The lander's battery housing stands on this part, which hangs below the instrument deck. Datum: the housing's axis at its flat bottom face.

- Housing: 220 mm across, 43 kg. The bottom face has four M8 threads, 15 mm deep, on a 60 mm radius at 45°, 135° and so on.
- Eight screw heads stand out of the same face, 10 mm across and 6 mm high, on a 103.5 mm radius, the first at 22.5°.
- Four vertical titanium rods, 12 mm in diameter, come down from the deck on a 122 mm radius at 45°, 135° and so on. They end level with the housing's bottom face.

Design for twice the housing's weight in air, 850 N. The housing must go back at the same angle after service, because its leads are cut to length. Seawater, 6000 m, one year. Six a year.

A flat disc does the whole job, so I laser-cut it from grade 2 titanium, which welds to the rods.

- **Diameter 264 mm.** The rods reach out to 128 mm, which leaves 4 mm of land outside them for the weld.
- **Thickness 8 mm.** The housing has to sit flat although its screw heads stand 6 mm proud. Eight 12 mm holes swallow the heads, and 8 mm of plate covers them. The same holes clock the housing in steps of 45°, and its M8 threads allow only every second step, so it cannot go back slightly turned. But the holes alone still let it in 90°, 180° or 270° out, where its leads may not reach. So the disc has a line engraved on its top face, 20 mm inward from the rim at 0°, 1 mm wide and 0.3 mm deep. It ends 2 mm short of the housing, so all of it stays in sight. I ask the housing's designer for a painted line down its full height, to meet it. The disc too fits its rods four ways round, so the housing's line is painted on only when the disc is welded and the leads are cut.
- **Fixing.** Four 9 mm holes take M8 screws from below.

Strength follows easily. A quarter of the load, 212 N, acts 62 mm inside its rod. On a strip only 76 mm wide, the gap between two M8 holes, that is 212 × 62/(76 × 8²/6) = 16 MPa.

The middle has a 60 mm opening. The disc is small enough to have its edges broken by tumbling.

CAD program (CadQuery, mm):

```python
"""Battery plate. z = 0 is its underside; the housing's bottom face, the brief's datum, lies on its top at z = 8."""

import math
import cadquery as cq

THICK = 8
BATTERY = dict(d=220, bore=190, seat=192, length=355, flange=36, bolt=6, bolt_l=45, bolts=8, bolt_r=103.5)
CRADLE_D = 264
MOUNT_R = 60
MARK_L, MARK_W, MARK_DEPTH = 20, 1, 0.3  # engraved line at 0 degrees; the housing's painted line meets it
CLEAR = {2: 2.4, 3: 3.4, 5: 5.5, 6: 6.6, 8: 9, 12: 13}
SOCKET_HEAD = {2: (3.8, 1.5), 3: (5.5, 2.5), 5: (8.5, 4), 6: (10, 5), 8: (13, 6), 12: (18, 10)}  # head, key


def polar(r, angle):
    return r * math.cos(math.radians(angle)), r * math.sin(math.radians(angle))


def circle_of(r, count, first=0):
    return [polar(r, first + 360 * k / count) for k in range(count)]


MOUNT_BOLTS = circle_of(MOUNT_R, 4, 45)


def cap_bolts(housing):
    return circle_of(housing["bolt_r"], housing["bolts"], 180 / housing["bolts"])


plate = (
    cq.Workplane("XY")
    .circle(CRADLE_D / 2)
    .pushPoints(MOUNT_BOLTS)
    .circle(CLEAR[8] / 2)
    .pushPoints(cap_bolts(BATTERY))
    .circle((SOCKET_HEAD[BATTERY["bolt"]][0] + 2) / 2)  # the cap's screw heads clock the housing
    .pushPoints([(0, 0)])
    .circle(MOUNT_R / 2)
    .extrude(THICK)
)

# the line runs out over the rim
mark = cq.Workplane("XY", origin=(CRADLE_D / 2, 0, THICK)).box(2 * MARK_L, MARK_W, 2 * MARK_DEPTH)

result = plate.cut(mark)
```
